- Carries a thumb's push down the grip of a hand tool to a crossbar: 40 N, centred about 8 mm in front of the rod; stroke 11 mm.
- Datum: top of the crossbar at rest, on the tool's centre line; x points to the thumb side.
- The crossbar is 5 mm wide, with M2 threads at x = −5.5 and −10.
- Motors stand on both sides, with 6 mm between them, up to 15 mm above the datum.
- The thumb button's flat back lies at x = 2.5. Its screws, 2.2 mm, enter from behind at heights 126.8 and 131.8.
- Housing ribs guide the rod at heights 66 and 111, in slots 8.6 mm wide from x = 0.7 to 2.8.
- Splashes are possible. One per tool, 1,000 a year.

The guide slots and the button's flat back suit a strip, so the rod is laser cut from 1.5 mm stainless 304 and bent once. The 15.5 mm foot lies flat on the crossbar under two screws.

The lower part is 5 mm wide to pass the 6 mm gap. At full stroke the motors reach 26 mm up the rod; it stays narrow to 33 mm, then flares to 8 mm for the guides.

Buckling is no limit. With the rod down, 77 mm is free below the first guide: π² × 193,000 × 1.41 / 77² = 450 N, against 40 N. The off-centre thumb matters more: 40 × 8 = 320 N mm gives 107 MPa in the 8 mm width, and about 150 MPa across a 2.4 mm screw hole. Both stay under the yield of annealed 304. The bend has a 1.5 mm inside radius.

CAD program (build123d, mm):

```python
"""Push rod. Its z = 0 lies 84 mm below the brief's datum, the top of the crossbar at rest."""

from build123d import *

YOKE_Z = 78
YOKE_THICK = 6
YOKE_WIDTH = 5
SMALL_CLEAR = 2.2
TAPPING_CLEAR = 2.4
ROD_X, ROD_THICK, ROD_WIDTH, ROD_FLARE, ROD_TOP, ROD_FOOT = 1, 1.5, 8, (117, 122), 218.5, -13
ROD_FOOT_SCREWS, ROD_TOP_SCREWS = (-5.5, -10), (210.8, 215.8)
BUTTON_BACK = ROD_X + ROD_THICK

foot = YOKE_Z + YOKE_THICK
with BuildPart() as rod:
    with BuildSketch(Plane.XZ) as side:
        Polygon((ROD_FOOT, foot), (BUTTON_BACK, foot), (BUTTON_BACK, ROD_TOP), (ROD_X, ROD_TOP), (ROD_X, foot + ROD_THICK), (ROD_FOOT, foot + ROD_THICK), align=None)
        fillet(side.vertices().sort_by_distance((ROD_X, foot + ROD_THICK, 0))[0], ROD_THICK)
        fillet(side.vertices().sort_by_distance((BUTTON_BACK, foot, 0))[0], 2 * ROD_THICK)
    extrude(amount=ROD_WIDTH, both=True)
    with BuildSketch(Plane.YZ):  # narrow where it passes between the motors
        edge = [(YOKE_WIDTH / 2, foot), (YOKE_WIDTH / 2, ROD_FLARE[0]), (ROD_WIDTH / 2, ROD_FLARE[1]), (ROD_WIDTH / 2, ROD_TOP)]
        Polygon(*edge, *[(-y, z) for y, z in edge[::-1]], align=None)
        with Locations(*[(0, z) for z in ROD_TOP_SCREWS]):
            Circle(TAPPING_CLEAR / 2, mode=Mode.SUBTRACT)
    extrude(amount=20, both=True, mode=Mode.INTERSECT)
    with Locations(*[(x, 0, foot) for x in ROD_FOOT_SCREWS]):
        Hole(SMALL_CLEAR / 2)

result = rod.part
```
